We need 1,300,000 terminal pins a year for a board-mounted transformer. Of the 13 in a transformer, seven join copper wire ends to the board; all help to hold the 160 g part.

Heights are from the board's top face. The pin is pushed up into a blind hole in a brittle moulded rail: 0.99 mm across and 3.4 mm deep, with its mouth, widened to 1.5 mm over the first 0.5 mm, at 6.2 mm. On those seven, wires are wrapped and dip-soldered round the pin between 1.8 and 6 mm. Below, it passes a 1.3 to 1.4 mm board hole and must reach at least 6 mm down, where it is soldered again.

It carries up to 13.5 A rms at 100 kHz and sees 3 N of pull in a shock.

Steel wire is stiff enough to be pushed into the rail and cheap at this volume. It is knurled, cut and pointed, then coppered for the current and tinned for solder. Steel of 0.94 mm under 25 µm of copper and 5 µm of tin comes to 1.0 mm. That leaves at least 0.3 mm in the board hole, but is only 0.01 mm over the rail's hole.

Length is 16.6 mm: 3.4 in the rail, 6.2 down to the board and 7 below its face. The lower end has a 0.3 mm chamfer to find the board hole. The upper end has only 0.1 mm, enough to enter the rail while keeping about 2.8 of the 3.4 mm in grip.

A plain pin would be loose in a hole moulded only 0.02 mm too wide. So the end in the rail has a fine straight knurl, 0.99 mm over its crests in bare steel and 1.05 mm once plated. That is 0.06 mm over the hole, and still 0.04 mm over one that is 0.02 mm too wide. Only the narrow crests press into the brittle moulding. The knurl has to be tested for cracks there as well as for pull-out at 3 N.

The model, in OpenSCAD:

```openscad
// Pin, upright as in use. z = 0 is its lower end, 7 below the board's top face.

$fn = 96;

pin_d = 1;
pin_out = 13.2;
pin_point = 0.3;
pin_in = 3.4;  // in the rail
pin_lead_in = 0.1;
pin_knurl = 2.9;  // from the upper end down to the widened mouth of the rail's hole
pin_knurl_h = 0.025;  // crests out and grooves in from the pin's surface: 1.05 over the plated crests
pin_grooves = 20;

module pin(diameter = pin_d) {
    r = diameter / 2;
    length = pin_out + pin_in;
    knurl_z = length - pin_knurl;
    crest = r + pin_knurl_h;

    difference() {
        rotate_extrude()
            polygon([
                [0, 0],
                [r - pin_point, 0],
                [r, pin_point],
                [r, knurl_z],
                [crest, knurl_z + pin_knurl_h],
                [crest, length - pin_lead_in - pin_knurl_h],
                [r - pin_lead_in, length],
                [0, length]
            ]);

        // The knurl's V-grooves, open at the upper end
        for (i = [0 : pin_grooves - 1])
            rotate([0, 0, (i + 0.5) * 360 / pin_grooves])
                translate([r - pin_knurl_h, 0, knurl_z - pin_knurl_h])
                    linear_extrude(height = pin_in)
                        polygon([
                            [0, 0],
                            [3 * pin_knurl_h, -3 * pin_knurl_h],
                            [3 * pin_knurl_h, 3 * pin_knurl_h]
                        ]);
    }
}

pin();
```
